This short shaft carries a belt pulley at one end and a bevel pinion at the other, in a robot's wrist. Distances run along the shaft from the pinion-side bearing's inner face, toward the pulley, in mm.

- Bearings: bore 10, from 0 to 6 and from 11 to 16.
- Between them a lip seal for a 12 mm shaft, from 6.5 to 10.5. The shaft is pushed through it with the pulley's end first.
- Pinion: bore 6 with a flat 2 from its axis, from −6.5 to −0.5, with a shim behind it. Its teeth take their load 6.4 from the axis, at −4.7. The mating wheel passes close to its front, so nothing may stand out there.
- Pulley: bore 8, keyway for a 3 × 3 × 10 key, from 16 to 26.2.
- Torque: 0.9 N m rated, 2.7 N m peak, both ways; 905 rpm.
- Needed: 800 a year.

The pinion's 6 mm bore leaves the least metal, so it settles the steel. With the flat, a circle of 5 mm still fits in the section. At 2.7 N m that circle would see 16 × 2,700 / (π × 5³) = 110 MPa in shear. The force on the teeth, 2,700 / 6.4 = 420 N, also bends the nose at its shoulder, 4.7 mm away: 32 × 420 × 4.7 / (π × 5³) = 161 MPa. Together that is √(161² + 3 × 110²) = 250 MPa. Quenched and tempered 42CrMo4 yields at 750 MPa or more, and carries this in both directions without further hardening.

The shaft is 34.5 mm long and steps down from the middle to both ends, so each piece slides on from its own side. A 12 mm collar between the bearings is their shoulder and the seal's running surface. Its pulley-side edge is tapered, to lead the seal's lip on.

The bearing seats and the nose are a few hundredths of a millimetre or less over size, for a light press. The pulley's seat is 7.98 mm, so that the pulley comes off by hand. The nose ends level with the pinion's front.

Each end is turned in its own chucking. The flat and the 3 mm keyway are then milled in one set-up, which keeps their angle.

The model, in CadQuery:

```python
"""Bevel shaft. Z runs along it toward the pulley; the pinion-side bearing's inner face, the brief's zero, lies at Z = 60."""

import cadquery as cq

LEAD = 0.5  # lead-in chamfer of seats and spigots
SERVO_SHAFT = 8
TIGHT, SNUG = 0.02, 0.008  # play of the pulley on its seat, and interference of a bearing's ring; the pinion has twice that
J6_OFFSET = 1 * (16 + 69) / 2
INPUT_BEARING_BORE, INPUT_BEARING_WIDTH = 10, 6
PULLEY_BEARING_WIDTH = 5
INPUT_SEAL_BORE = 12
BELT_Y = 81
INPUT_Y = (60, 71)


def spigot(d, z, way=1):
    """The chamfered end of a shaft at z; way is 1 at its bottom and -1 at its top."""
    return [(d / 2 - LEAD, z), (d / 2, z + way * LEAD)][::way]


def step(d0, d1, z):
    return [(d0 / 2, z), (d1 / 2, z)]


FLAT = 1  # depth of the flat that drives the bevel pinion
KEY_W, KEY_L, KEY_SEAT = 3, 10, 1.8
INPUT_FIT, INPUT_END, INPUT_NOSE, INPUT_COLLAR = INPUT_BEARING_BORE + SNUG, BELT_Y + 7, 6, INPUT_SEAL_BORE
NOSE_FIT, PULLEY_FIT, PULLEY_Y = INPUT_NOSE + 2 * SNUG, SERVO_SHAFT - TIGHT, INPUT_Y[1] + PULLEY_BEARING_WIDTH
INPUT_PROFILE = [
    (0, J6_OFFSET + 11),
    *spigot(NOSE_FIT, J6_OFFSET + 11),
    (NOSE_FIT / 2, INPUT_Y[0]),
    *spigot(INPUT_FIT, INPUT_Y[0]),
    *step(INPUT_FIT, INPUT_COLLAR, INPUT_Y[0] + INPUT_BEARING_WIDTH),
    (INPUT_COLLAR / 2, INPUT_Y[1] - 0.8),
    (INPUT_COLLAR / 2 - 0.3, INPUT_Y[1]),
    (INPUT_FIT / 2, INPUT_Y[1]),
    *spigot(INPUT_FIT, PULLEY_Y, -1),
    (PULLEY_FIT / 2, PULLEY_Y),
    *spigot(PULLEY_FIT, INPUT_END, -1),
    (0, INPUT_END),
]

INPUT_FLAT = (
    cq.Workplane("YZ", origin=(INPUT_NOSE / 2 - FLAT, 0, INPUT_Y[0] - 6))
    .rect(16, 12)
    .extrude(FLAT + 0.3)
)
INPUT_KEYWAY = (
    cq.Workplane("YZ", origin=(SERVO_SHAFT / 2 - KEY_SEAT, 0, PULLEY_Y + 0.5 + KEY_L / 2))
    .slot2D(KEY_L, KEY_W, 90)
    .extrude(KEY_SEAT + 0.2)
)

shaft = (
    cq.Workplane("XZ")
    .polyline(INPUT_PROFILE)
    .close()
    .revolve(360, (0, 0, 0), (0, 1, 0))
    .cut(INPUT_FLAT)
    .cut(INPUT_KEYWAY)
)

result = shaft
```
